- Pivot pin between a robot's forearm and its wrist fork; the fork swings through 110° on bearings.
- Measured from the fork's mid-plane: ears from 32 to 54 mm on both sides.
- Two bearings of 25 mm bore lie between −22 and 26 mm. The far ear is bored Ø25 mm; in the near ear the pin runs inside a sliding sleeve of 25 mm bore, which reaches from the near bearing to −54.5 mm. A 22 mm spacer between the bearings' inner rings and a 6 mm thrust ring before the far ear, both of 25.1 mm bore, close the stack.
- A cap at each end, held by a central M6 countersunk screw, must clamp sleeve, bearings and far ear together.
- Load: up to 1.8 kN on the near ear in work, because a rod pulls the fork off-centre; knocks in a collision.
- The pin is pushed in from the near side through every bore, and must come out again for service.
- One per robot, 300 a year.

The bearings set the diameter, and strength follows easily. Even with a lever of 45 mm, from the near ear's middle to the middle of the bearings, 1.8 kN gives 81 N m and 81000 / 1534 = 53 MPa. I still use heat-treated 42CrMo4 bar, because a bent pin after a collision would be hard to draw out.

It is a plain turned cylinder of 24.99 mm, with no shoulder, so it slides through sleeve, bearings and ear from one side. Long tapers, 2.5 mm along and 1 mm deep, guide it in.

The length matters most. At 107.6 mm the pin ends 0.2 mm inside each ear's face. The caps therefore bear on the sleeve and the far ear, and their screws squeeze the bearing stack. The first screw may draw the sliding pin against its cap, but 0.9 mm then stays free at the other end. Each end is tapped M6, 14 mm deep. A screw in either thread also serves to pull the pin out.

The model, in CadQuery:

```python
"""Wrist pin."""

import math
import cadquery as cq

PITCH = {3: 0.5, 4: 0.7, 5: 0.8, 6: 1, 8: 1.25, 10: 1.5, 12: 1.75, 16: 2, 20: 2.5, 24: 3}
TAP_DRILL = {3: 2.5, 4: 3.3, 5: 4.2, 6: 5, 8: 6.8, 10: 8.5, 12: 10.2, 16: 14, 20: 17.5, 24: 21}
POINT = 140
WRIST_HALF = 55
WRIST_BEARING = (25, 42, 13)


def turned(profile):
    """The solid that a closed (radius, z) profile sweeps about z."""
    return cq.Workplane("XZ").polyline(profile).close().revolve(360, (0, 0), (0, 1))


def drill_point(d, angle=POINT):
    return d / 2 / math.tan(math.radians(angle / 2))


def drill_depth(size, depth):
    """How far the tap drill's full diameter goes for a blind thread."""
    return depth + 3 * PITCH[size]


def tapped(size, depth, angle=POINT):
    """A blind tapped hole, its mouth at the origin."""
    core, end = TAP_DRILL[size] / 2, drill_depth(size, depth)
    return turned([(0, 0), (size / 2, 0), (size / 2, -depth), (core, -depth), (core, -end), (0, -end - drill_point(2 * core, angle))])


WRIST_FACE = WRIST_HALF - 1
PIN_R, PIN_HALF, PIN_THREAD = WRIST_BEARING[0] / 2 - 0.005, WRIST_FACE - 0.2, 14
PIN_PROFILE = [(PIN_R - 1, -PIN_HALF), (PIN_R, 2.5 - PIN_HALF), (PIN_R, PIN_HALF - 2.5), (PIN_R - 1, PIN_HALF)]

thread = tapped(6, PIN_THREAD).translate((0, 0, PIN_HALF))

result = (
    turned([(0, -PIN_HALF), *PIN_PROFILE, (0, PIN_HALF)])
    .cut(thread)
    .cut(thread.mirror("XY"))
)
```
